A robot shows its state by coloured light from a slot round its base. Design the piece that closes the slot at the rear and spreads the light.

Datum: the skirt's ledge (height), the robot's centreline (length), the front face of the LED strip (depth, outward).

- Ledge: flat painted ABS, free from 194 mm left to 174 mm right of the centreline.
- Height free above it: 50 mm.
- LED strip: 280 mm long, 14 mm high, centred at 30 mm height. Eight 7 mm lenses stand 3.5 mm proud of it, 36 mm apart and centred on the robot, 27 mm above the ledge. This part carries the strip.
- A safety scanner looks along the slot: from 16 mm depth outward, stay below 12 mm height.
- No view of cables from outside. Disinfectant wipes.

The scanner leaves room for a wall near the strip but only for something low in front of it. That gives the section: an upright wall 2 mm thick and 45 mm high, with a thin sloping fin that starts 16 mm up the wall and runs down to the ledge 40 mm further out. Where the scanner's view begins, the fin is about 11 mm high.

The lenses shine over the fin, which is opal and glows along its length. The wall hides the cables behind it and carries the strip, which is glued to its back. Eight 7.5 mm holes let the lenses through.

The section is the same from end to end, so I extrude it in polycarbonate, saw off 356 mm and drill the holes. It runs from 192 mm left to 164 mm right and so keeps clear of the scanner. A foot 8 mm wide under the wall is glued to the ledge, which saves screws in the visible slot.

The part in CadQuery (millimetres):

```python
"""Rear band. X runs outward from the wall's outer face, which lies 2 mm outward of the LED strip's front face; Y runs from the robot's centreline to its right, Z up from the ledge."""

import cadquery as cq

BAND_SECTION = [(-2, 0), (6, 0), (6, 2), (0, 2), (0, 14), (35, 0), (40, 0), (40, 0.6), (0, 16.4), (0, 45), (-2, 45)]
BAND_RUNS = {"left": (-240, 346), "right": (-300, 240), "front": (-176, 176), "rear": (-192, 164)}
LENS_HOLE = 7.5
LENSES = [(y, 27) for y in range(-126, 127, 36)]

run = "rear"

start, end = BAND_RUNS[run]
band = cq.Workplane("XZ", origin=(0, end, 0)).polyline(BAND_SECTION).close().extrude(end - start)
lens_holes = cq.Workplane("YZ", origin=(-3, 0, 0)).pushPoints(LENSES).circle(LENS_HOLE / 2).extrude(4)

result = band.cut(lens_holes)
```
